- Needed: 50 a year, to measure the pull of the cable that closes a prosthetic finger.
- Datum: the cable's axis where it meets a flat seat in the fingertip. The seat lies in a slot 4.3 mm wide, with 6.5 mm of length free on each side of the cable.
- The 0.61 mm cable comes up through the seat and ends in a crimped stop, 2.15 mm across, which pulls toward the seat.
- An M1.6 screw enters the seat 4.1 mm from the cable.
- Pull: about 40 N in a grip, 94 N at worst.
- The part must strain measurably under a gauge of 1.2 x 2.4 x 0.2 mm, protected from the stop.
- It must return to zero after each load.

A bar screwed down at one end and pulled at the other bends in proportion to the cable's force. It is 7.7 mm long, 3.4 mm wide and 1.6 mm thick. From 2.2 mm beyond the cable to the free end, 0.5 mm is ground off the underside. That frees the end from the seat and makes room for the 0.2 mm gauge on the side away from the stop.

The thin part has a section modulus of 3.4 x 1.1² / 6 = 0.69 mm³. At the root the worst pull gives 94 x 2.2 / 0.69 = 300 MPa. Hardened 420 stainless stays well within its elastic range there, so the zero returns. At 1.4 mm from the cable, a 40 N grip gives about 80 MPa, or 400 microstrain, which a semiconductor gauge reads easily.

Drawn flat bar needs only sawing, two holes of 0.8 and 1.8 mm, hardening and the ground relief.

CAD program (CadQuery, mm):

```python
"""Tension cantilever."""

import cadquery as cq

CLEAR = {1.6: 1.8, 2: 2.4, 2.5: 2.9, 3: 3.4}  # clearance holes
BEAM = (-1.7, 2.2, 6)  # free end, root and heel of the cantilever, along x from the cable's axis
BEAM_W, BEAM_H, BEAM_RELIEF, BEAM_SCREW = 3.4, 1.6, 0.5, 4.1

result = (
    cq.Workplane("XZ")
    .moveTo(BEAM[0], BEAM_RELIEF)  # the free end stands off the slot's floor
    .lineTo(BEAM[1], BEAM_RELIEF)
    .lineTo(BEAM[1], 0)
    .lineTo(BEAM[2], 0)
    .lineTo(BEAM[2], BEAM_H)
    .lineTo(BEAM[0], BEAM_H)
    .close()
    .extrude(BEAM_W / 2, both=True)
    .copyWorkplane(cq.Workplane("XY", origin=(0, 0, BEAM_H)))
    .hole(0.8)
    .pushPoints([(BEAM_SCREW, 0)])
    .hole(CLEAR[1.6])
)
```
